- Job: the fixed foot of a swivelling bench vise. The vise turns on it all round and is clamped to it at any angle.
- Datum: the swivel axis, with heights from the bench top.
- Above: the vise's foot, a flat ring out to 61 mm radius, rests at height 20. Its spigot, 53.8 mm in radius, reaches 2.5 mm down. As the vise turns, a rib under its front sweeps over the lugs at height 21.5.
- Below: a clamp ring of 57.5 mm radius pulls upwards at height 12. Its own spigot, also 53.8 mm in radius, rises to 16.5.
- Bench: M8 bolts on 16 mm washers, or M10 cap screws with 16 mm heads, in holes that the user drills.
- Loads: 8 kN of clamping between foot and ring; hammer blows of 10 kN straight down.
- Room: a 200 mm circle on the bench.
- Damp garage, low cost, 20,000 a year.

The base has to offer two smooth faces to be squeezed and a way to hold it to the bench. I make it a grey iron ring, sand cast without a core and then turned on both sides.

An inward shoulder, 8 mm thick between heights 12 and 20, carries both friction faces. The foot presses almost directly above the ring, so the shoulder is squeezed rather than bent. Its 108 mm opening centres both spigots with 0.4 mm of play, and the recess below is 118 mm wide to clear the ring.

The skirt slopes outwards to a 10 mm rim with three lugs. Their 10.5 mm holes lie on a 152 mm circle, 9 mm outside the skirt's foot, which leaves room for a washer or cap head of 8 mm radius. An M10 cap head, 10 mm high, ends at height 20 and passes 1.5 mm under the vise's rib, so it goes in without a washer. The lugs end 88 mm from the axis, so the base fits the 200 mm circle. The sloping skirt and drafted lugs let the pattern leave the sand.

The part in build123d (millimetres):

```python
"""Swivel base."""

import math
from functools import cache
from build123d import *

DRAFT = 1.5
STOCK = 2
CHUCK_LAND = 6
FOOT_R = 61
FOOT_BOTTOM = 20
BASE_R = 69
SKIRT_R = 67
RIM_H = 10
LUG_CIRCLE_R, LUG_R, LUG_W, LUG_POINT, LUG_ANGLES, BENCH_HOLE_D = 76, 12, 38, 106, (90, 180, 270), 10.5  # for M8 bolts on washers, or M10 cap screws
OPENING_R, RECESS_R, SHOULDER, CHAMFER = 54, 59, 12, 0.6


def outline(*corners, on=Plane.XZ):
    """A sketch through corners (u, v) or (u, v, radius)."""
    with BuildSketch(on) as sketch:
        Polygon(*(c[:2] for c in corners), align=None)
        for u, v, *radius in corners:
            if radius:
                fillet(sketch.vertices().sort_by_distance((u, v))[0], radius[0])
    return sketch.sketch


@cache
def base_casting():
    with BuildPart() as base:
        with BuildSketch(Plane.XY.offset(RIM_H)) as rim:
            Circle(BASE_R)
            for angle in LUG_ANGLES:
                with Locations(Rot(0, 0, angle)):
                    add(outline((BASE_R - 6, -LUG_W / 2), (LUG_POINT, 0, LUG_R), (BASE_R - 6, LUG_W / 2), on=Plane.XY))
            fillet(rim.vertices().filter_by(lambda v: abs(math.hypot(v.X, v.Y) - BASE_R) < 0.01 and v.X < BASE_R - 1), 12)
        extrude(amount=-RIM_H - STOCK, taper=DRAFT)
        revolve(outline((0, 0), (BASE_R - 0.5, 0), (BASE_R - 0.5, RIM_H), (SKIRT_R, RIM_H, 2), (FOOT_R - 0.5, FOOT_BOTTOM),
                        (FOOT_R - 0.7, FOOT_BOTTOM + CHUCK_LAND), (0, FOOT_BOTTOM + CHUCK_LAND)), Axis.Z)  # skirt, and a land to chuck that is turned off
    return base.part


with BuildPart() as base:
    add(base_casting())
    split(bisect_by=Plane.XY)
    split(bisect_by=Plane.XY.offset(FOOT_BOTTOM), keep=Keep.BOTTOM)
    revolve(outline((0, 0), (RECESS_R, 0), (RECESS_R, SHOULDER), (OPENING_R + CHAMFER, SHOULDER), (OPENING_R, SHOULDER + CHAMFER),
                    (OPENING_R, FOOT_BOTTOM - CHAMFER), (OPENING_R + CHAMFER, FOOT_BOTTOM), (0, FOOT_BOTTOM)), Axis.Z, mode=Mode.SUBTRACT)
    with Locations(*(Rot(0, 0, a) * Pos(LUG_CIRCLE_R, 0) for a in LUG_ANGLES)):
        Cylinder(BENCH_HOLE_D / 2, 50, mode=Mode.SUBTRACT)

result = base.part
```
